Heating water at 2 to 110 °C is moved by a small closed impeller, of which you design the driven half: everything but the front shroud. At 3,150 rpm the pump must give at least 8 m of head with the valve shut. It should also pass 90 l/min with no resistance.

Datum is the shaft's front end, backward positive.

- Steel hub sleeve: 16 mm outside, from 0 to 13 mm, knurled, with a groove 14.8 mm across from 8.5 to 10.5 mm. It brings up to 0.4 N m.
- Shroud: a separate plastic moulding to be welded on. Its inner face is a cone that starts at −6.5 mm at the 31 mm eye and runs back 1 mm for every 3 mm of radius. It can take grooves 0.6 mm deep between 21 and 35 mm radius.
- Casing: the impeller goes in through a 78 mm opening.
- Bearing plate: begins at 15.7 mm.

Pressure pulls the impeller forward with up to 80 N. We build 100,000 pumps a year.

Head sets the diameter. At 76 mm and 3,150 rpm the tip runs at 12.5 m/s, for about 0.55 × 12.5² / 9.81 = 8.8 m. At 72 mm it would be 7.9 m, too little. The 78 mm opening leaves 1 mm a side.

PPSU stands long service in hot water, and moulding gives the curved vanes without machining. Leaving the shroud off opens the vanes to the front, so the mould pulls straight along the shaft. The vanes taper by 1° for this.

Seven vanes sweep back against the rotation. They are 2 mm thick at a 2 mm back plate, with 1 mm fillets where they bend most. Their height follows the shroud's cone, from 4.5 mm at the rim to almost 12 mm near the eye.

A 0.6 mm tongue on each vane fits the shroud's grooves. It centres the shroud and starts the weld.

The 21 mm hub is moulded over the steel sleeve. Plastic in the sleeve's groove holds against the 80 N pull, and the knurl takes the torque.

CAD program (FreeCAD, mm):

```python
"""Impeller. Its origin is on the front of the back plate, 5.5 mm behind the shaft's front end; z runs backward along the shaft."""

import FreeCAD as App
import Part
from FreeCAD import Vector
from math import cos, radians, sin, tan

EYE_D = 31
SHAFT_X = 7
IMPELLER_D, VANES, VANE_T, VANE_ROOT, OUTLET_W, SHROUD_T, IMPELLER_X = 76, 7, 2, 1, 4.5, 2, 12.5
EYE_L = 7.5
SHROUD_RISE = 7.5
TONGUE_FROM, TONGUE_TO, TONGUE_H = 21, 35, 0.6  # on each vane; it centres the shroud and starts the weld
INSERT_D, INSERT_L, INSERT_GROOVE, HUB_D = 16, 13, (14.8, 8.5), 21
Z = Vector(0, 0, 1)


def outline(points):
    """A polygon of (r, z) in the XZ plane; a third number rounds that corner, but not the first."""
    corners = [Vector(p[0], 0, p[1]) for p in points]
    edges = []
    last = corners[0]
    for i in range(1, len(points)):
        corner = start = end = corners[i]
        if len(points[i]) == 3:
            radius = points[i][2]
            u = (corners[i - 1] - corner).normalize()
            v = (corners[(i + 1) % len(corners)] - corner).normalize()
            half = u.getAngle(v) / 2
            start = corner + u * (radius / tan(half))
            end = corner + v * (radius / tan(half))
            middle = corner + (u + v).normalize() * (radius / sin(half) - radius)
        edges.append(Part.LineSegment(last, start).toShape())
        if len(points[i]) == 3:
            edges.append(Part.Arc(start, middle, end).toShape())
        last = end
    edges.append(Part.LineSegment(last, corners[0]).toShape())
    return Part.Face(Part.Wire(edges))


def turned(points):
    """An outline of (r, z), revolved about z."""
    return outline(points).revolve(Vector(0, 0, 0), Z, 360)


def roots(part, z):
    """The edges where ribs stand on the face at that height."""
    faces = [f for f in part.Faces if isinstance(f.Surface, Part.Plane) and abs(f.CenterOfMass.z - z) < 0.01]
    face = max(faces, key=lambda f: f.Area)
    return [edge for wire in face.Wires if not wire.isSame(face.OuterWire) for edge in wire.Edges]


SHROUD_LINE = [(IMPELLER_D / 2, -OUTLET_W), (EYE_D / 2, -OUTLET_W - SHROUD_RISE, 4), (EYE_D / 2, -OUTLET_W - SHROUD_RISE - EYE_L)]
HUB_FRONT = SHAFT_X - IMPELLER_X


def on_shroud(r, depth):
    """r and z of a point that lies so deep in the shroud's cone."""
    return (r, -OUTLET_W - SHROUD_RISE * (IMPELLER_D - 2 * r) / (IMPELLER_D - EYE_D) - depth)


TONGUE = [on_shroud(TONGUE_TO, 0), on_shroud(TONGUE_TO, TONGUE_H), on_shroud(TONGUE_FROM, TONGUE_H), on_shroud(TONGUE_FROM, 0)]


def vane_section(half_t, z):
    """The round-ended outline of a vane at that height."""
    # swept back against the rotation
    a, b, c = [Vector(r * cos(radians(t)), -r * sin(radians(t)), z) for r, t in ((17, 0), (27, 42), (IMPELLER_D / 2 - 1.3, 76))]
    centre = Part.Circle(a, b, c).Center
    across_a, across_b, across_c = [(p - centre).normalize() * half_t for p in (a, b, c)]
    return Part.Wire([
        Part.Arc(a + across_a, b + across_b, c + across_c).toShape(),
        Part.Arc(c + across_c, c + across_c.cross(Z), c - across_c).toShape(),
        Part.Arc(c - across_c, b - across_b, a - across_a).toShape(),
        Part.Arc(a - across_a, a - across_a.cross(Z), a + across_a).toShape(),
    ])


def vanes(bounds):
    """What lies of the vanes within a line of (r, z)."""
    height = OUTLET_W + SHROUD_RISE
    vane = Part.makeLoft([vane_section(VANE_T / 2, 0), vane_section(VANE_T / 2 - height * tan(radians(1)), -height)], True, True)
    part = Part.makeCylinder(IMPELLER_D, SHROUD_T).fuse(vane)  # the back plate, before it is trimmed
    part = part.makeFillet(VANE_ROOT, roots(part, 0))
    # the seam of the revolved bounds is turned clear of the vane
    part = part.common(turned(bounds).rotated(Vector(0, 0, 0), Z, 90))
    return [part.rotated(Vector(0, 0, 0), Z, i * 360 / VANES) for i in range(VANES)]


def hub_insert_blank():
    """Grooved and knurled, so that the plastic keys on it."""
    r, root, start = INSERT_D / 2, INSERT_GROOVE[0] / 2, INSERT_GROOVE[1]
    return turned([(0, 0), (r, 0), (r, start), (root, start), (root, start + 2), (r, start + 2), (r, INSERT_L), (0, INSERT_L)])


rim, eye, front = SHROUD_LINE
back = HUB_FRONT + INSERT_L
hub = turned([(0, HUB_FRONT), (HUB_D / 2 - 0.3, HUB_FRONT, 1.5), (HUB_D / 2, 0, 1.5), (IMPELLER_D / 2, 0), (IMPELLER_D / 2 - 0.05, SHROUD_T), (HUB_D / 2, SHROUD_T, 0.8), (HUB_D / 2 - 0.2, back), (0, back)])
impeller = hub.multiFuse(vanes([(0, 0), (IMPELLER_D / 2, 0), rim, *TONGUE, eye, front, (0, front[1])]))
impeller = impeller.cut(hub_insert_blank().translated(Vector(0, 0, HUB_FRONT)))

result = impeller
Part.show(result)
```
